Two handle tubes, 25.4 mm in diameter, run back from a tracked machine with their axes 480 mm apart. They need a cross-piece that ties them together and carries the driving controls.

Datum: the cross-piece's top front edge, midway between the tubes, 2 mm above the axes of their level part. That part begins 66 mm behind the datum; ahead of it the tubes curve down.

- Two 25 mm square posts of a cable stand land on the top, 44 mm behind the datum and 87 mm to each side, leaning 16°.
- A control panel hangs from three M8 bolts that run fore and aft, 58 mm below the datum, at 0 and ±85 mm across.
- Lever clamps, 36 mm in diameter, sit on the tubes between 72 and 141 mm behind the datum and must stay free.

One hand may push with 200 N while the other is off its grip. Used outdoors. We build 60 machines a year.

Posts need a level face and the panel bolts an upright one, so an angle of folded sheet serves both, and the fold stiffens it against one-handed pushes. I use 3.04 mm S235, laser-cut, bent once and welded between the tubes. Its 454.6 mm width is exactly the gap between them: 480 − 25.4.

The upright face is 84 mm deep, which leaves 21 mm of metal below the 9 mm bolt holes. The top is 110 mm deep. The bend has a 25 mm inside radius, so the flat begins 28 mm back, and the posts' feet, which start 31 mm back, stand wholly on it.

The lever clamps reach 5 mm inward past the edge of the sheet. Each rear corner is therefore notched 15 mm wide, from 70 mm back to the rear edge. That leaves about 10 mm beside the clamps and 2 mm ahead of them.

The model, in CadQuery:

```python
"""Console."""

import cadquery as cq

STRAP = 3.04
CLEAR = {3: 3.4, 4: 4.5, 5: 5.5, 6: 6.6, 8: 9, 10: 11, 12: 13.5}
SIDES = (-1, 1)  # near, far
HANDLE_D = 25.4
HANDLE_Y = 240
THROTTLE_X = -940
CONSOLE_X = -858
CONSOLE_DEPTH = 110
CONSOLE_DROP = 84
CONSOLE_R = 25
CONSOLE_BOLT_Y, CONSOLE_BOLT_DROP = (-85, 0, 85), 58


def make_console():
    """About its top front edge; the corners are notched round the levers."""
    half = HANDLE_Y - HANDLE_D / 2
    outer_r = CONSOLE_R + STRAP
    sheet = (
        cq.Workplane("XZ")
        .moveTo(0, -CONSOLE_DROP)
        .lineTo(0, -outer_r)
        .tangentArcPoint((-outer_r, outer_r))
        .lineTo(-CONSOLE_DEPTH, 0)
        .lineTo(-CONSOLE_DEPTH, -STRAP)
        .lineTo(-outer_r, -STRAP)
        .tangentArcPoint((CONSOLE_R, -CONSOLE_R))
        .lineTo(-STRAP, -CONSOLE_DROP)
        .close()
        .extrude(half, both=True)
    )
    notch_x = THROTTLE_X + 12 - CONSOLE_X
    notches = (
        cq.Workplane("XY")
        .pushPoints([((notch_x - CONSOLE_DEPTH) / 2, side * (half - 7.5)) for side in SIDES])
        .box(notch_x + CONSOLE_DEPTH, 15, 20)
    )
    bolts = (
        cq.Workplane("YZ")
        .pushPoints([(y, -CONSOLE_BOLT_DROP) for y in CONSOLE_BOLT_Y])
        .circle(CLEAR[8] / 2)
        .extrude(2 * STRAP, both=True)
    )
    return sheet.cut(notches).cut(bolts)


result = make_console()
```
